Job: the upright pivot of the bar that balances a rover's two rockers. It swings 8.8 degrees each way and never turns fully.

Heights are from the deck's top face. Two ball bearings, 12.7 mm bore and 4 mm wide, have their middles at +2.5 and -16.35 mm. Above them a clamping hub with a 12.7 mm bore grips the pivot from +11.25 to +19.25 mm, and a plate lies on the hub's top, with a 12.9 mm hole in line with the bore. Below, a clamp collar grips from -20.55 to -30.85 mm.

The links pull with up to 60 N together, sideways, 35.8 mm above the deck. The pivot must go through both bearings by hand when the bar is fitted, without pushing on the balls. Dry use with dust; one a year.

The bearings and clamps call for a plain 12.7 mm shaft, so the questions are fit, length and whether it may be hollow.

The upper bearing is where it bends most: 60 N x 33.3 mm = 2.0 N m. A tube with a 9 mm bore has a modulus of 150 mm³, which gives 13 MPa. So drawn 6061-T6 tube will do, and a solid steel pin would only add weight.

The outside is ground to 12.69 mm. That slides through both inner rings by hand, and the slit hub and collar still close on it. Slight creep in the rings does no harm at such small swings.

From the hub's top to the collar's underside is 50.1 mm. The stub is 50.8 mm long: set flush with the hub's top, as the plate's hole won't stop it, with 0.7 mm showing below the collar, so both clamps grip over their full height. Chamfers of 0.3 mm lead it into the bearings.

CAD program (build123d, mm):

```python
"""Differential stub. z = 0 is its lower end, 31.55 mm below the deck's top face."""

from build123d import *

TUBE, TUBE_BORE = 12.7, 9
LEAD_IN = 0.3
SLIDE_FIT = 0.01                    # g6: the stub goes through the inner rings by hand
PIVOT_D = TUBE - SLIDE_FIT          # ground outside, for bearings of 12.7 bore
STUB_L = 50.8


def turned_sketch(profile):
    """A half section from (r, z) points, to revolve about z."""
    return Plane.XZ * Face(Wire.make_polygon(profile))


def turned_piece(profile):
    with BuildPart() as p:
        revolve(turned_sketch(profile), Axis.Z)
    return p.part


def sleeve_profile(d, bore, length, edge=LEAD_IN):
    return [(bore / 2, 0), (d / 2 - edge, 0), (d / 2, edge), (d / 2, length - edge), (d / 2 - edge, length), (bore / 2, length)]


length = STUB_L

result = turned_piece(sleeve_profile(PIVOT_D, TUBE_BORE, length))
```
